- Covers the bare front face at the left end of a bridge beam, and gives the bridge's earth lead a place to be bolted down.
- The beam is a slotted profile 120 mm high. The stretch to cover runs 95 mm, from the beam's end to where a larger cover begins.
- The face has slots for M6 nuts along the beam, at mid-height and 40 mm above and below it.
- The earth lead ends in an M6 ring lug, 12 mm across, on a toothed washer. It needs bare metal under it.
- No load beyond the lead's own weight; spatter and dust. One per machine, 40 a year.

With no load to carry, this is the simplest sheet that closes the area: 95 x 120 mm, 2 mm steel, laser cut flat, with 3 mm corners. It needs no folds, because it lies on the beam's face.

Two 6.6 mm holes, 40 mm apart, fall on the upper and middle slots, so ordinary M6 screws and slot nuts hold it and it can't turn. The lower slot is left to the earth lug. Under a screw of the cover, the lug would come loose with it: whoever takes the cover off would cut the bridge's earth too, and IEC 60204-1 lets an earth screw hold nothing else. So the cover has a notch 20 mm wide, from its lower edge to 30 mm up, and the lug lies in it on the beam, with its own screw and nut in the lower slot. That leaves 4 mm beside the lug and above it. The lead leaves downward, so the cover comes off and the earth stays on. The price is a patch of 20 x 30 mm that the cover leaves open to spatter and dust; the lug covers 12 of the 20 mm of slot in it.

Powder coat protects it, but would insulate a lug that lay on it. In the notch the toothed washer bites into the beam itself, so the cover is coated all over, with no masking.

The model, in build123d:

```python
"""Beam end cover. On the beam's front face, left of the larger cover. Lies in its own xy, about its middle."""

from build123d import *

CUT = Mode.SUBTRACT
CLEAR = {3: 3.4, 4: 4.5, 5: 5.5, 6: 6.6, 8: 9}
GRID = 40
COVER_T = 2
BEAM = 3 * GRID
BEAM_OVER = 255
LOWER_OVER = 160
END_COVER_W = BEAM_OVER - LOWER_OVER
EARTH_NOTCH = 20, 30  # the earth lug lies in it, on the beam, with a screw of its own in the lower slot

with BuildPart() as cover:
    with BuildSketch():
        RectangleRounded(END_COVER_W, BEAM, 3)
        with Locations((0, 0), (0, GRID)):  # on the middle and upper slots
            Circle(CLEAR[6] / 2, mode=CUT)
        with Locations((0, -BEAM / 2)):
            Rectangle(*EARTH_NOTCH, align=(Align.CENTER, Align.MIN), mode=CUT)
    extrude(amount=COVER_T)

result = cover.part
```
